Servo motors, 20,000 a year, need a rear end housing that carries a bearing, the power connector and the resolver housing. From the stator's rear face on the shaft's axis: the stator has a 48 mm recess 2 mm deep, a 1 mm O-ring and a 3 mm pin at (-14.3, -24) mm, and four M3 screws at (-14.3, 24) mm and its quarter turns bear 25.5 mm behind; a 6000 bearing, 26 x 8, starts 18 mm behind and must slide, with 2.5 mm of spring and shim after it; the resolver housing meets it 33 mm behind with a 46.56 mm spigot, 2 mm long, three M3 screws evenly from 90° and a 2 mm dowel at 270°, all on a 19.5 mm radius; and the connector, 26.5 mm square with M2.5 screws at 21.5 mm pitch, sits 33.5 mm above the axis, 15.5 mm behind and at x = 11.5 mm. The motor's earth lug needs an M3 screw inside, 20 mm behind, at 30° on the 19.5 mm radius. A 4.4 mm sensor sleeve passes through to the resolver housing at 110° on a 19 mm radius, and so does the shaft, with a shim 16 mm across. The stator is 55 mm square, its corners cut back to 18 mm from the middle lines for the heads of the M5 screws that mount the motor. Coil ends and wiring 46 mm across reach 16 mm in, the bearing carries 33 N across and 72 N of spring force, and the joints must be splash-proof.

Seats on both ends, a connector pad on top and light loads point to one die casting in A380, with a slide in the die for the 19 mm lead opening under the pad. Both ends are turned and the pad is faced.

The bearing must slide without rattling or creeping round. Its seat is 26.02 mm, and a groove of 27.6 mm at the middle of its width takes a 1 mm O-ring, squeezed by 20 %.

The floor is only 4 mm thick, too little for M3 threads 7.5 mm deep. Six webs round the hub rise 7 mm above it, and three of them give the screws their depth. The M3 heads of the long screws sit in open notches 7.5 mm deep, so they clear the resolver housing. Pockets from the rear core out the thick metal under the pad. A face groove 0.75 mm deep squeezes the stator's O-ring by 25 %.

CAD program (build123d, mm):

```python
"""Rear shield."""

import math
from build123d import *

FRAME = 55
HALF = FRAME / 2
ARM, RECESS_R, EDGE_R = 18, 4.2, 1.5  # half a flat side; the corner recesses clear the heads of the M5 mounting screws
SEAM_BEVEL_L, SEAM_BEVEL = 0.8, 20  # the shields' edges beside the stack: length and degrees
REAR_L = 33
PAD_H, PAD_R = 33.5, 2.5  # connector pads, above the axis
DRAFT, LONG_DRAFT, CORE_DRAFT, STOCK = 1, 0.7, 2, 0.5  # die castings: degrees outside, on long walls and inside; metal left for machining
BOLT_U, BOLT_V = 14.3, 24  # tie screws and stack pin: along a flat side, and out from the axis
M3_CLEAR = 3.4
DOWEL_D = 2
DOWEL_IN = 4
DOWEL_HOLE = (DOWEL_D, DOWEL_IN + 0.5)
STACK_PIN_D = 3
STACK_PIN_OUT = 4
STACK_PIN_HOLE = (STACK_PIN_D, STACK_PIN_OUT + 0.8)
LEAD_IN, SINK, ROOT_R = 0.3, 0.2, 1  # chamfers on seats and on holes; radius in cast corners
TAP_DRILL = {2.5: 2.05, 3: 2.5}
ROOM_D = 46.2  # room for the end turns
PILOT_D, PILOT_L = 48, 1.5  # the shields' spigots in the stack
STACK_GROOVE_W, STACK_GROOVE_DEPTH = 1.5, 0.75  # in each shield's face, round its spigot: 25 % squeeze whatever the sheets measure
STACK_GROOVE_D = PILOT_D + 0.1
SHIM_T = 0.5  # shim DIN 988 behind the spring, picked from 0.2 to 0.8 by the measured stator: it holds the spring's height within 0.1, and so the preload
HOUSING_TAP = (3, 7.5, 9)
EARTH_TAP = (3, 7, 8.5)
PAD_TAP = (2.5, 5, 6.4)
NOTCH_L, NOTCH_R = 7.5, 3.3  # notches for the tie screws' heads
REAR_BEARING, REAR_BEARING_Z = (10, 26, 8), -18  # 6000; its front face
WAVE_H = 2
CREEP_GROOVE_D, CREEP_GROOVE_W = 27.6, 1.3  # an O-ring keeps the sliding outer ring from creeping round
CREEP_RING_Z = REAR_BEARING_Z - REAR_BEARING[2] / 2
REAR_HUB_D, REAR_HUB_Z, REAR_FLOOR_Z, TAIL_HOLE_D = 32, -17, -27, 19
WEB_T, WEB_R, WEB_Z = 6, 19.5, -20  # six webs round the hub take the screws
JOINT_D = 46.6
JOINT_L = 2
HOUSING_SCREW_ANGLES, EARTH_ANGLE, HOUSING_DOWEL_ANGLE, SENSOR_HOLE_ANGLE = (90, 210, 330), 30, 270, 110
REAR_POCKETS = [((-5.6, 28.4), 6, 6, -5), ((-13.4, 29.5), 5, 4.2, -7), ((9, 28.6), 18, 5.6, -29.5)]
REAR_GROOVE, POCKET_FLOOR = (23.2, 17.6, 25.4), 4
CORNER_CORES, CORNER_CORE_D, CORNER_CORE_L = [(-23.3, 14), (23.3, -14)], 4, 12  # where a web meets a corner
SENSOR_HOLE_D, SENSOR_HOLE_R = 5, 19
LEAD_HOLE_W, LEAD_HOLE_R, LEAD_HOLE_Y = 19, 5, 15  # the cored way under each connector, down to this height
POWER_Z = -15.5
CONNECTOR_OFFSET = 11.5
BASE_PITCH = 21.5
SEAT_FLOOR_Z = REAR_BEARING_Z - REAR_BEARING[2] - WAVE_H - SHIM_T
UP, DOWN = (Align.CENTER, Align.CENTER, Align.MIN), (Align.CENTER, Align.CENTER, Align.MAX)
FLIP = Rot(180, 0, 0)


def polar(radius, angle):
    return radius * math.cos(math.radians(angle)), radius * math.sin(math.radians(angle))


def turned(points, angle):
    """Points (x, y, ...) turned about the axis."""
    c, s = polar(1, angle)
    return [(x * c - y * s, x * s + y * c, *rest) for x, y, *rest in points]


def around(points, count):
    """Points repeated evenly round the axis."""
    return [p for k in range(count) for p in turned(points, 360 * k / count)]


TIE_HOLES = around([(-BOLT_U, BOLT_V)], 4)
PIN_HOLES = around([(BOLT_U, BOLT_V)], 4)  # the stator's pin holes; the pin in the third enters this shield
REAR_PIN = PIN_HOLES[2]
HOUSING_SCREWS = [polar(WEB_R, a) for a in HOUSING_SCREW_ANGLES]
HOUSING_DOWEL, EARTH_SCREW, SENSOR_HOLE = polar(WEB_R, HOUSING_DOWEL_ANGLE), polar(WEB_R, EARTH_ANGLE), polar(SENSOR_HOLE_R, SENSOR_HOLE_ANGLE)
BASE_HOLES = around([(BASE_PITCH / 2, BASE_PITCH / 2)], 4)


def frame_corners(half=HALF, pad_side=0, recess=(ARM, RECESS_R)):
    """The square with recessed corners. With pad_side, the top rises to a pad that fills the recess on that side."""
    arm, radius = recess
    corners = around([(half, arm, EDGE_R), (arm, arm, radius), (arm, half, EDGE_R)], 4)
    if pad_side:
        top = PAD_H + 1.4 * STOCK
        corners = [(half, top, PAD_R), (-ARM, top, PAD_R)] + corners[4:]
    return corners if pad_side >= 0 else [(-x, y, r) for x, y, r in reversed(corners)]


def outline(corners):
    with BuildSketch() as sketch:
        with BuildLine():
            FilletPolyline([c[:2] for c in corners], radius=[c[2] for c in corners], close=True)
        make_face()
    face = sketch.face()
    return face if face.normal_at().Z > 0 else -face


def backward(corners, z):
    """An outline at z that faces the rear, to extrude that way with draft."""
    return Pos(0, 0, z) * FLIP * outline([(x, -y, r) for x, y, r in reversed(corners)])


def section(points):
    """Half a section to revolve about z, from points (diameter, z) or (diameter, z, corner radius)."""
    with BuildSketch(Plane.XZ) as sketch:
        with BuildLine():
            Polyline([(p[0] / 2, p[1]) for p in points], close=True)
        make_face()
        for d, z, radius in (p for p in points if len(p) == 3):
            fillet(sketch.vertices().sort_by_distance((d / 2, z))[0], radius)
    return sketch.sketch


def drafted(d, depth, angle=CORE_DRAFT):
    """A diameter after that depth of draft; a negative depth widens it."""
    return d - 2 * depth * math.tan(math.radians(angle))


def pad_plane(side, z):
    """A connector's seat on its casting: z up, x toward the shaft end."""
    return Plane(origin=(side * CONNECTOR_OFFSET, PAD_H, z), x_dir=(0, 0, 1), z_dir=(0, 1, 0))


def blind_hole(d, depth, mouth=None):
    """A drilled hole down from z = 0, with its 140 degree point and a countersunk mouth."""
    sink = mouth or d + 2 * SINK
    with BuildPart() as hole:
        revolve(section([(0, 0.1), (sink + 0.2, 0.1), (d, (d - sink) / 2), (d, -depth), (0, -depth - d / 2 * math.tan(math.radians(20)))]), Axis.Z)
    return hole.part


def tapped_hole(d, thread, drilled):
    with BuildPart() as hole:
        add(blind_hole(TAP_DRILL[d], drilled, d + 2 * SINK))
        Cylinder(d / 2, thread, align=DOWN)
    return hole.part


def pilot(face, way):
    """The turned spigot by which a shield sits in the stack, from its tip to the face."""
    tip, d = face + way * PILOT_L, PILOT_D - 0.04
    return [(d - 2 * LEAD_IN, tip), (d, tip - way * LEAD_IN), (d, face)]


def pilot_cut(face, way):
    """What is cut off a shield's stack end, with the groove for its O-ring."""
    tip, out, floor, outer = face + way * PILOT_L, 2 * FRAME, face - way * STACK_GROOVE_DEPTH, STACK_GROOVE_D + 2 * STACK_GROOVE_W
    groove = [(STACK_GROOVE_D, face), (STACK_GROOVE_D, floor), (outer, floor), (outer, face)]
    return section([(0, tip), *pilot(face, way), *groove, (out, face), (out, tip + way * 2), (0, tip + way * 2)])


def lead_hole(side, z):
    """The cored way from a connector's pad down into the room."""
    with BuildPart() as hole:
        with BuildSketch(pad_plane(side, z).offset(2 * STOCK).reverse()):
            RectangleRounded(LEAD_HOLE_W, LEAD_HOLE_W, LEAD_HOLE_R)
        extrude(amount=PAD_H + 2 * STOCK - LEAD_HOLE_Y, taper=CORE_DRAFT)
    return hole.part


def rear_room():
    top = PILOT_L + STOCK
    with BuildPart() as room:
        revolve(section([(0, top), (ROOM_D, top), (drafted(ROOM_D, top - REAR_FLOOR_Z, 1.5), REAR_FLOOR_Z, ROOT_R), (0, REAR_FLOOR_Z)]), Axis.Z)
    return room.part


def rear_shield_casting():
    top, end, hub_z = PILOT_L + STOCK, -REAR_L - STOCK, REAR_HUB_Z + STOCK
    with BuildPart() as casting:
        extrude(backward(frame_corners(pad_side=1), -SEAM_BEVEL_L), -SEAM_BEVEL_L - end, taper=LONG_DRAFT)
        for z in (-SEAM_BEVEL_L, STOCK):
            with BuildSketch(Plane.XY.offset(z)):
                add(outline(frame_corners(pad_side=1)))
                offset(amount=drafted(0, z + SEAM_BEVEL_L, SEAM_BEVEL) / 2)
        loft(ruled=True)
        boss = PILOT_D + 2 * STOCK
        revolve(section([(0, 0), (drafted(boss, -2), 0), (boss, top), (0, top)]), Axis.Z)
        # notches for the tie screws: three open into their recesses, the fourth into the groove under the pad
        u, v = BOLT_U - NOTCH_R - 0.2, BOLT_V - NOTCH_R - 0.2
        groove_x, groove_from, groove_to = REAR_GROOVE
        with BuildSketch(Plane.XY.offset(end)):
            with Locations([Rot(0, 0, 90 * k) * Pos(-u, v) for k in range(3)]):
                RectangleRounded(20, 20, NOTCH_R, align=(Align.MAX, Align.MIN))
            with Locations((v, u)):
                RectangleRounded(20, groove_to - u + 0.3, NOTCH_R, align=Align.MIN)
        extrude(amount=NOTCH_L + STOCK, taper=CORE_DRAFT, mode=Mode.SUBTRACT)
        for middle, width, height, floor in REAR_POCKETS:
            for z in (end, floor):
                with BuildSketch(Plane.XY.offset(z)), Locations(middle):
                    RectangleRounded(drafted(width, z - end, DRAFT), drafted(height, z - end, DRAFT), drafted(3.4, z - end, DRAFT) / 2)
            loft(ruled=True, mode=Mode.SUBTRACT)
        with BuildSketch(Plane.XY.offset(end)):
            with Locations((groove_x, groove_from)):
                RectangleRounded(20, groove_to - groove_from, 2, align=Align.MIN)
        extrude(amount=-end - POCKET_FLOOR, taper=DRAFT, mode=Mode.SUBTRACT)
        with Locations([(*p, end) for p in CORNER_CORES]):
            Cone(CORNER_CORE_D / 2, drafted(CORNER_CORE_D, CORNER_CORE_L) / 2, CORNER_CORE_L, align=UP, mode=Mode.SUBTRACT)
        add([rear_room(), lead_hole(1, POWER_Z)], mode=Mode.SUBTRACT)
        foot = drafted(REAR_HUB_D, REAR_FLOOR_Z - hub_z)
        revolve(section([(0, hub_z), (REAR_HUB_D, hub_z), (foot, REAR_FLOOR_Z, ROOT_R), (foot + 4, REAR_FLOOR_Z), (foot + 4, REAR_FLOOR_Z - 1), (0, REAR_FLOOR_Z - 1)]), Axis.Z)
        with BuildPart():
            with BuildSketch(Plane.XY.offset(REAR_FLOOR_Z)):
                with PolarLocations(WEB_R, 6, EARTH_ANGLE):
                    Rectangle(9, WEB_T + 0.5)
            extrude(amount=WEB_Z - REAR_FLOOR_Z, taper=CORE_DRAFT)
            add(rear_room(), mode=Mode.INTERSECT)
        seat, hole, joint = (d - 2 * STOCK for d in (REAR_BEARING[1], TAIL_HOLE_D, JOINT_D))
        floor, recess = SEAT_FLOOR_Z + STOCK, -REAR_L + JOINT_L - STOCK
        revolve(section([(0, hub_z), (seat + 0.4, hub_z), (seat - 0.4, floor, STOCK), (hole, floor), (hole + 0.3, recess), (joint, recess, STOCK), (joint + 0.2, end), (0, end)]),
                Axis.Z, mode=Mode.SUBTRACT)
    return casting.part


def rear_bore():
    """The turned inside of the rear shield, from the hub to the rear face."""
    seat, recess = REAR_BEARING[1] + 0.02, -REAR_L + JOINT_L
    return [(seat + 1, REAR_HUB_Z), (seat, REAR_HUB_Z - 0.5), (seat, SEAT_FLOOR_Z), (TAIL_HOLE_D, SEAT_FLOOR_Z), (TAIL_HOLE_D, recess),
            (JOINT_D, recess), (JOINT_D, -REAR_L + LEAD_IN), (JOINT_D + 2 * LEAD_IN, -REAR_L)]


def pad_holes(side, z):
    """Four tapped holes for a connector's flange."""
    return [pad_plane(side, z) * Pos(*p) * tapped_hole(*PAD_TAP) for p in BASE_HOLES]


recess = -REAR_L + JOINT_L
with BuildPart() as shield:
    add(rear_shield_casting())
    revolve(pilot_cut(0, 1), Axis.Z, mode=Mode.SUBTRACT)
    hub_face = [(0, REAR_HUB_Z + 1), (REAR_HUB_D + 1, REAR_HUB_Z + 1), (REAR_HUB_D + 1, REAR_HUB_Z)]
    revolve(section(hub_face + rear_bore() + [(2 * FRAME, -REAR_L), (2 * FRAME, -REAR_L - 1), (0, -REAR_L - 1)]), Axis.Z, mode=Mode.SUBTRACT)
    with Locations((0, 0, CREEP_RING_Z)):
        Cylinder(CREEP_GROOVE_D / 2, CREEP_GROOVE_W, mode=Mode.SUBTRACT)
    split(bisect_by=pad_plane(1, POWER_Z), keep=Keep.BOTTOM)
    add(pad_holes(1, POWER_Z), mode=Mode.SUBTRACT)
    with Locations(TIE_HOLES):
        Cylinder(M3_CLEAR / 2, REAR_L, align=DOWN, mode=Mode.SUBTRACT)
    with Locations(REAR_PIN):
        add(blind_hole(*STACK_PIN_HOLE), mode=Mode.SUBTRACT)
    with Locations((*EARTH_SCREW, WEB_Z)):
        add(tapped_hole(*EARTH_TAP), mode=Mode.SUBTRACT)
    with Locations([Pos(*p, recess) * FLIP for p in HOUSING_SCREWS]):
        add(tapped_hole(*HOUSING_TAP), mode=Mode.SUBTRACT)
    with Locations(Pos(*HOUSING_DOWEL, recess) * FLIP):
        add(blind_hole(*DOWEL_HOLE), mode=Mode.SUBTRACT)
    with Locations((*SENSOR_HOLE, recess)):
        Cylinder(SENSOR_HOLE_D / 2, REAR_FLOOR_Z - recess + 1.5, align=UP, mode=Mode.SUBTRACT)

result = shield.part
```
